- Closes the left end of the overhanging head of a bench instrument; 60 a year.
- Datum: y = 0 at the column's front face, positive to the rear; z = 0 at the column's top.
- The head's shell is 1.2 mm steel with inner bend radii of 1.2. Its outer line runs through (y, z) = (-105, -1.2), (-105, 12.8), (-31.1, 154.7), (23.9, 154.7), (119, 88.1), (119, 66.1).
- Below lie the shell's floor, ahead of y = 0, and the column's 18 mm side flange behind it, both with their tops at z = 0.
- That flange has a slot, 5 wide and 8 long in y, for a 4 mm locating pin, an M4 x 10 self-clinching stud pressed into the cheek: 10.5 mm in from the outer side, at y = 92.
- The head's earth lead ends on an M4 weld stud, which stands on top of the cheek's foot, 10.5 mm in from the outer side, at y = 58.
- Four M4 screws hold two tabs of the shell to the column's front, at y = 0.
- A flat rear cover closes the head at y = 119 and is screwed to both shell and column.
- Load: its share of a 2.5 kg head, and hands on the panel.
- Laboratory air and splashes; the outside is in full view.

The cheek has to close the shell's end without a visible joint and set the head down on the column. I make it of 1.2 mm DC01, the shell's own thickness, so the two weld evenly, can be ground flush and are powder coated together. The earth stud is welded on before the powder and masked, so that the earth lead's terminal meets bare metal.

The web follows the shell's inner line, with its corners rounded at 1.2 mm to fill the bends. At the rear it runs out to y = 119 to meet the cover, and steps in by 1.2 mm ahead of the shell's short rear flange.

One bend at the foot makes an 18 mm flange, as wide as the column's. It rests on the column and leaves room for the pin's 4 mm hole, 10.5 mm from the side at y = 92. With its touch panel the head has its centre of mass about 14 mm ahead of the column, so its 25 N bears on the column's front edge and tips forward with 25 x 0.014 = 0.35 N m; the screws in the shell's tabs and the rear cover hold it. The pin is tight here and has its play in the column's slot. Laser cutting and a single bend suit a flat outline like this.

The part in CadQuery (millimetres):

```python
"""Left cheek.

X = 0 is the instrument's middle and Z = 0 the bench; the brief's z = 0, the column's top, is DECK = 419.2 here. Y is the brief's.
"""

from math import cos, radians, sin, tan
import cadquery as cq

T = 1.2  # steel sheet, bent at a radius of one thickness
BEND = 2 * T
WIDTH = 390
HALF = WIDTH / 2
REAR = 119
FLANGE, FLANGE_HOLE = 18, 10.5  # width of the foot's flange, and the pin hole's distance from the outer side
FLANGE_X = HALF - FLANGE_HOLE
HEAD_Z, OVERHANG, LIP = 418, 105, 14
FACE_L, LEAN = 160, 27.5
TOP_L = 55
ROOF_FALL, HEAD_BACK = 35, 22  # sloping rear roof and its flange
DECK = HEAD_Z + T
FACE_FOOT = (-OVERHANG, HEAD_Z + LIP)
FACE_TOP = (FACE_FOOT[0] + FACE_L * sin(radians(LEAN)), FACE_FOOT[1] + FACE_L * cos(radians(LEAN)))
RIDGE = (FACE_TOP[0] + TOP_L, FACE_TOP[1])
EAVE = (REAR, RIDGE[1] - (REAR - RIDGE[0]) * tan(radians(ROOF_FALL)))
HEAD_OUTLINE = [(REAR, EAVE[1] - HEAD_BACK), EAVE, RIDGE, FACE_TOP, FACE_FOOT, (-OVERHANG, HEAD_Z), (0, HEAD_Z)]
PILOT_Y = 92
PILOT_D = 4
UP = (0, 0, 1)


def inside_of(points, t):
    """The line that runs t to the left of the given one."""
    points = [cq.Vector(*p) for p in points]
    sides = [cq.Vector(*UP).cross((b - a).normalized()) for a, b in zip(points, points[1:])]
    return [
        (p + (a + b) * (t / (1 + a.dot(b)))).toTuple()[:2]
        for p, a, b in zip(points, [sides[0], *sides], [*sides, sides[-1]])
    ]


edge = inside_of(HEAD_OUTLINE, T)
nose = edge[4][0]

web = (
    cq.Workplane("YZ", origin=(-HALF, 0, 0))
    .polyline([(REAR - T, DECK + BEND), *edge[1:5], (nose, DECK + BEND)])
    .close()
    .extrude(T)
    .edges("|X")
    .filter(lambda e: e.Center().z > DECK + 2 * BEND)
    .fillet(T)
)
# below the roof's flange the web reaches the full depth
rear_strip = (
    cq.Workplane("XY")
    .box(T, T, edge[0][1] - DECK - BEND, centered=False)
    .translate((-HALF, REAR - T, DECK + BEND))
)
foot = (
    cq.Workplane("XZ", origin=(0, REAR, 0))
    .moveTo(FLANGE - HALF, DECK)
    .lineTo(BEND - HALF, DECK)
    .tangentArcPoint((-HALF, DECK + BEND), relative=False)
    .lineTo(-HALF, DECK + 2 * BEND)
    .lineTo(T - HALF, DECK + 2 * BEND)
    .lineTo(T - HALF, DECK + BEND)
    .tangentArcPoint((BEND - HALF, DECK + T), relative=False)
    .lineTo(FLANGE - HALF, DECK + T)
    .close()
    .extrude(REAR - nose - BEND)
)
# seat of the pilot pin
pilot = cq.Workplane("XY", origin=(-FLANGE_X, PILOT_Y, DECK)).circle(PILOT_D / 2).extrude(T)

result = web.union(rear_strip).union(foot).cut(pilot)
```
